- Aft half of an underwater vehicle's tapering stern shell. It keeps the sea off the propulsion motor. Six a year.
- Datum: its aft face and the vehicle's axis.
- Outside form: one arc, from radius 180 at the datum to radius 266.7 at 600 forward, where it runs parallel to the axis. This part ends at 380.
- Aft neighbour: a ring with a spigot 311.9 across and 20 long, which carries two O-rings of 3 mm cord. Eight M8 screws reach 13 in, on radius 168, the first 22.5° from the top; an 8 mm dowel on the same radius at the bottom.
- Forward neighbour: a cast shell, welded on all round. Its centring lip is 481.4 across and reaches 6 in.
- A motor 286 across passes through the aft opening.
- Load: 3.0 MPa of sea water outside.
- The mill takes 600 in height.

The curved form, a thick flange at one end and a thin shell between call for a casting. I choose A356 in sand, with the fits milled.

At 380 mm it stands easily in the mill. The wall is 10 mm: at the forward end 3.0 × 255 / 10 gives 77 MPa, against 185 at yield after heat treatment. A weld softens the metal, so the wall grows to about 14 there, and the stress falls to some 55 MPa. A seat of 482 mm, 7 deep, takes the neighbour's lip. On a square edge the weld would not reach through 14 mm, so the forward edge is bevelled by 30° from outside, down to a root face of 2. I ask the designer of the forward neighbour for the same bevel on that shell's edge. The weld fills the groove between them, backed by the lip, and is dressed flush with the arc.

The aft flange is 28 long with a bore of 312, and tapers into the shell over about 13. A lead-in of 4 mm at 30° keeps the O-rings from being cut. The eight screw holes are threaded M12 for stainless inserts, since M8 threads in cast aluminium would wear each time the stern is opened. The dowel's hole is 8.3, so the spigot alone centres.

CAD program (build123d, mm):

```python
"""Afterbody. y points forward and z up. Stations are counted along y from the vehicle's tail, so the aft face lies at y = 600."""

import math
from build123d import *

R = 266.7
WALL = 10
JOINTS = (1330, 1690, 2720, 3280, 3410)  # stations of the hull's joints further forward; the form is drawn to the first, then cut off at the weld
SHOULDER = 1200  # station at which the afterbody reaches the full diameter
LEAD_IN, LEAD_IN_ANGLE = 4, 30  # at a socket's mouth
FLARE = LEAD_IN * math.tan(math.radians(LEAD_IN_ANGLE))
RING_TAPER = 20
DOWEL_ANGLE, DOWEL_DEPTH, DOWEL_HOLE = 180, 10, 8.3
SEAT_STEP = 3
BACKING_L = 6
STERN_SEAM_Y = 980
STERN_SEAT_R = 241
BEVEL_ANGLE, ROOT_FACE = 30, 2  # of the edge at the weld, cut from outside
STERN_R = 156
STERN_FLANGE = 28
STERN_SCREWS = 8
STERN_SCREW_R = 168
STERN_INSERT_D = 12
STERN_THREAD = 17
CARRIER_Y, CARRIER_R = (380, 600), (115, 180)
PITCH = {3: 0.5, 4: 0.7, 5: 0.8, 6: 1, 8: 1.25, 10: 1.5, 12: 1.5, 14: 1.5, 16: 1.5, 20: 1.5, 24: 1.5, 32: 1.5}  # fine from M12 on
UP, DOWN = (Align.CENTER, Align.CENTER, Align.MIN), (Align.CENTER, Align.CENTER, Align.MAX)


def axial(y, way=1, angle=0, r=0):
    """With z pointing forward (1) or aft (-1)."""
    return Rot(0, angle, 0) * Pos(0, y, r) * Rot(-90 * way, 0, 0)


def bolt_circle(y, way, r, count, first=0):
    return [axial(y, way, first + k * 360 / count, r) for k in range(count)]


def half_section(points, axis=Axis.Y):
    """A face to revolve, from points (along the axis, radius); a third number chamfers that corner."""
    corners = []
    for before, point, after in zip(points[-1:] + points[:-1], points, points[1:] + points[:1]):
        here = Vector(point[:2])
        corners += [here + (Vector(p[:2]) - here).normalized() * point[2] for p in (before, after)] if len(point) > 2 else [here]
    return Face(Wire.make_polygon([(c.Y, c.X, 0) if axis == Axis.Y else (c.Y, 0, c.X) for c in corners]))


def drill(places, *steps):
    """A hole down from each place, in steps of (diameter, depth)."""
    with Locations(*places):
        for d, depth in steps:
            Cylinder(d / 2, depth, align=DOWN, mode=Mode.SUBTRACT)


def tap(places, d, depth, pitch=None):
    """A blind thread, drilled three pitches deeper."""
    pitch = pitch or PITCH[d]
    drill(places, (d, depth), (d - pitch, depth + 3 * pitch))


def stern_screws(y, way):
    return bolt_circle(y, way, STERN_SCREW_R, STERN_SCREWS, 180 / STERN_SCREWS)


def afterbody_solid(start, end, less=0):
    """The afterbody's form between two stations, or its room inside: one arc from the aft neighbour (the carrier) to the full diameter."""
    with BuildPart(mode=Mode.PRIVATE) as form:
        with BuildSketch():
            with BuildLine():
                TangentArc((R - less, SHOULDER), (CARRIER_R[1] - less, CARRIER_Y[1]), tangent=(0, -1))
                Polyline((CARRIER_R[1] - less, CARRIER_Y[1]), (0, CARRIER_Y[1]), (0, JOINTS[0]), (R - less, JOINTS[0]), (R - less, SHOULDER))
            make_face()
            with Locations((0, start)):
                Rectangle(2 * R, end - start, align=(Align.MIN, Align.MIN), mode=Mode.INTERSECT)
        revolve(axis=Axis.Y)
    return form.part


def afterbody_room(stock=0):
    """As cast: with a flange for the stern's screws, and the weld's land."""
    aft, lip, rim = CARRIER_Y[1], CARRIER_Y[1] + STERN_FLANGE, STERN_R + 2 * RING_TAPER
    with BuildPart(mode=Mode.PRIVATE) as room:
        add(afterbody_solid(aft, STERN_SEAM_Y, WALL))
        revolve(half_section([(aft, STERN_R - stock), (lip - stock / 2, STERN_R - stock), (lip + RING_TAPER, rim), (aft, rim)]), Axis.Y, mode=Mode.SUBTRACT)
        with Locations(axial(aft)):
            Cylinder(STERN_SEAT_R - SEAT_STEP, STERN_SEAM_Y - aft, align=UP, mode=Mode.INTERSECT)
    return room.part


aft = CARRIER_Y[1]
with BuildPart() as shell:
    add(afterbody_solid(aft, STERN_SEAM_Y))
    add(afterbody_room(), mode=Mode.SUBTRACT)
    revolve(half_section([(aft, 0), (aft, STERN_R + FLARE), (aft + LEAD_IN, STERN_R), (aft + LEAD_IN, 0)]), Axis.Y, mode=Mode.SUBTRACT)
    drill([axial(STERN_SEAM_Y)], (2 * STERN_SEAT_R, BACKING_L + 1))
    root = STERN_SEAT_R + ROOT_FACE
    revolve(half_section([(STERN_SEAM_Y, root), (STERN_SEAM_Y - (R - root) * math.tan(math.radians(BEVEL_ANGLE)), R), (STERN_SEAM_Y, R)]), Axis.Y, mode=Mode.SUBTRACT)
    tap(stern_screws(aft, -1), STERN_INSERT_D, STERN_THREAD)
    drill([axial(aft, -1, DOWEL_ANGLE, STERN_SCREW_R)], (DOWEL_HOLE, DOWEL_DEPTH + 2))

result = shell.part
```
